Each track's idler hangs on a fork whose tail must slide fore and aft to tension the track. Design the piece that guides that tail.

Datum: the front end and top face of the track beam, which is 50 mm wide and runs rearward.
- The tail is a 50 mm square tube, 270 mm long, its axis 30 mm above the beam. In the middle position its front end is 48 mm ahead of the datum. A 12 mm plate, 130 mm wide and 70 mm high, is welded across its front end, and an 8 mm plate closes its rear.
- Travel: 48 mm back to fit a track, 20 mm forward for wear.
- A plate with the tension screw closes the guide's rear end.
- A 50 mm square cross beam butts against the inboard side, its centre 50 mm behind the datum and its underside level with the beam's top.

The idler's axle is 162 mm ahead of the datum. It can take 6.3 kN rearward from the track, or 4.2 kN upward from a stone. Mud and water. 400 a year.

A stock square tube already has the shape that this job needs, so I saw 60 × 60 × 4.5 mm tube to length and weld it along the beam. Its bore is 51 mm, which leaves the tail 0.5 mm a side: free to move with grease and some dirt, without much rocking. Ordinary welded tube doesn't promise that: 1% on the width and 10% on the wall can bring the bore down to 59.4 − 2 × 4.95 = 49.5 mm, and the seam leaves a bead inside. So the tube must be ordered with the inner bead removed and a bore of at least 50.8 mm, and each guide's own tail, which may itself be 0.5 mm oversize, must slide freely in it over the whole travel once beam, cross beam and rear plate are welded on, because each weld can pull the bore in.

The length is 274 mm, with the mouth 6 mm behind the datum. A tube that starts at the datum misses the 48 mm of backward travel by about 4 mm: the fillet between the tail and its front plate strikes the mouth first. With the idler fully back, the tail's end plate stops 2 mm short of the rear closing plate. Fully forward, 196 mm of tail is still inside. A stone's 4.2 kN then acts 188 mm ahead of the mouth, which takes 4.2 × (188 + 196) / 196 = 8.2 kN. That is why I choose S355 and a 4.5 mm wall.

The outside is painted with the frame. The sliding faces stay bare and are greased, because paint would use up the clearance and then scrape off.

The model, in build123d:

```python
"""Guide tube. The origin is its middle, 143 mm behind the beam's front end and 30 mm above its top; x runs rearward, z up."""

import math
from build123d import *

GUIDE = (60, 60, 4.5)
CORNER = 1.5  # a tube's outside corner radius, in walls
GUIDE_L = 274  # from 6 mm behind the beam's front end, which leaves room for the fillet behind the tail's front plate
BOTH = (-1, 1)


def tube_section(section):
    """A square or flat tube, seen along x."""
    w, h, wall = section
    with BuildSketch(Plane.YZ) as sketch:
        RectangleRounded(w, h, CORNER * wall)
        RectangleRounded(w - 2 * wall, h - 2 * wall, (CORNER - 1) * wall, mode=Mode.SUBTRACT)
    return sketch.sketch


section = GUIDE
length = GUIDE_L
mitre = 0

with BuildPart() as tube:
    extrude(tube_section(section), amount=length / 2 + section[0] * bool(mitre), both=True)
    for end in BOTH if mitre else ():
        way = (end * math.cos(math.radians(mitre)), -math.sin(math.radians(mitre)), 0)
        split(bisect_by=Plane((end * length / 2, 0, 0), z_dir=way), keep=Keep.BOTTOM)

result = tube.part
```
